Design the deck under a field sprayer's battery, 200 a year. Datum: centreline, front edge of the front post, top of the frame; y runs rearward, in mm.

- Supports: a post 40 wide from y 0 to 60, a 6 mm rib on the centreline to y 400, a cross plate 230 wide at y 415 to 425, then two 40 mm rails, 88 off centre at y 425 and spreading at 18° each.
- Battery: 250 × 480 × 215, 27 kg, centred at y 275, on a foam frame 30 to 35 wide round its edge.
- Hold-down: M6 screws at x ±148, y 135 and 355, pulling up 1.2 kN in all.
- Control box: two 30 mm rubber feet with M6 studs at x ±95, y 631.
- Hood: 341 wide inside, fixed by M6 screws through its sides at y 35 and 495, 22 up.

Rain and wash water must run out.

The deck has to hold the battery down, carry two feet of the control box and give the hood something to screw to. One folded channel does all three. It is 2 mm S235, laser-cut, folded and powder coated after welding.

The channel is 341 mm wide outside, so the hood's sides lie against its 40 mm flanges. The flanges also stiffen the floor where it overhangs the narrow post and rib. It is 655 mm long, which leaves 9 mm behind the control box's feet. Over the last 115 mm the flanges and 20 mm of floor on each side are cut away.

All ten fixing holes are 8.7 mm, for self-clinching M6 nuts, because 2 mm sheet is too thin to tap. Four openings of 76 × 150 mm and one of 130 × 80 mm let water out and save weight. The four leave a 56 mm strip between them, which lies on the rib.

The floor bears the hold-down. The foam presses it down as hard as the screws pull it up, so no lift reaches the post; the floor only bends between the two. On each side the screws pull up 600 N, 44 mm outside the openings: 26 N m, and further in the foam's push lets it grow no more. The flanges spread this over the 240 mm of floor ahead of, between and behind the openings: 160 mm³, or 165 MPa, and S235 yields at 235.

The four openings can't drain the whole floor. They lie inside the foam frame, and alone would leave water standing in the level gutters between foam and flanges, 43 mm wide. So each gutter has three 10 mm holes of its own, at x ±148 and y 80, 245 and 450: ahead of, between and behind the hold-down's screws.

The model, in CadQuery:

```python
"""Battery tray.

z = 0 is the top of the frame. y counts from the machine's rear axle, so the front edge of the front post is at y = -1825.
DECK_Z and the hood screws' heights count from the ground.
"""

import cadquery as cq

SIDES = (1, -1)


def corners(x, y):
    return [(x, y), (-x, y), (-x, -y), (x, -y)]


CLINCH = {6: (8.7, 11, 4)}  # shank, body, height
DECK_Z = 1190
POST_Y, POST_W = -1795, 60
POST_FRONT = POST_Y - POST_W / 2
HOOD_W = 344
HOOD_T = 1.5
HOOD_SCREWS = [(-1790, 1212), (-1330, 1212), (-693, 1216)]
SHEET, TRAY_W = 2, HOOD_W - 2 * HOOD_T
TRAY_END_Y, TRAY_FLANGE_END, TRAY_H = -1170, -1285, 40
BATTERY_STRAP_Y = (-1690, -1470)
BATTERY_SCREW_X = 148
BOX_Y = -974
ISOLATORS = corners(95, 220)
STRAP_NUTS = [(s * BATTERY_SCREW_X, y) for y in BATTERY_STRAP_Y for s in SIDES]
FEET = [(x, BOX_Y + y) for x, y in ISOLATORS]


def block(width, z0, z1, radius):
    """A bar along the whole tray, its lower edges rounded."""
    return (
        cq.Workplane("XY", origin=(0, POST_FRONT, z0))
        .box(width, TRAY_END_Y - POST_FRONT, z1 - z0, centered=(True, False, False))
        .edges("|Y and <Z")
        .fillet(radius)
    )


def trimmed_flanges(y0, y1):
    """What is cut away on both sides, flange and 20 mm of floor, between y0 and y1."""
    return (
        cq.Workplane("XY")
        .pushPoints([(s * (TRAY_W / 2 - 5), (y0 + y1) / 2) for s in SIDES])
        .box(30, y1 - y0, 100, centered=(True, True, False))
    )


def flange_holes(places):
    return (
        cq.Workplane("YZ")
        .pushPoints([(y, z - DECK_Z) for y, z in places])
        .circle(CLINCH[6][0] / 2)
        .extrude(TRAY_W, both=True)
    )


def floor_holes(d, places):
    return cq.Workplane("XY").pushPoints(places).circle(d / 2).extrude(SHEET)


# drains
windows = (
    cq.Sketch()
    .push([(s * 66, y) for s in SIDES for y in (-1685, -1510)])
    .rect(76, 150)
    .push([(0, -1235)])
    .rect(130, 80)
    .reset()
    .vertices()
    .fillet(15)
    .reset()
)
gutter_drains = [(s * BATTERY_SCREW_X, y) for s in SIDES for y in (-1745, -1580, -1375)]  # in the gutters beside the battery's foam

result = (
    block(TRAY_W, 0, TRAY_H, 2 * SHEET)
    .cut(block(TRAY_W - 2 * SHEET, SHEET, TRAY_H, SHEET))
    .cut(trimmed_flanges(TRAY_FLANGE_END, TRAY_END_Y))
    .cut(flange_holes(HOOD_SCREWS[:2]))
    .cut(floor_holes(CLINCH[6][0], STRAP_NUTS + FEET[2:]))
    .cut(cq.Workplane("XY").placeSketch(windows).extrude(SHEET))
    .cut(floor_holes(10, gutter_drains))
)
```
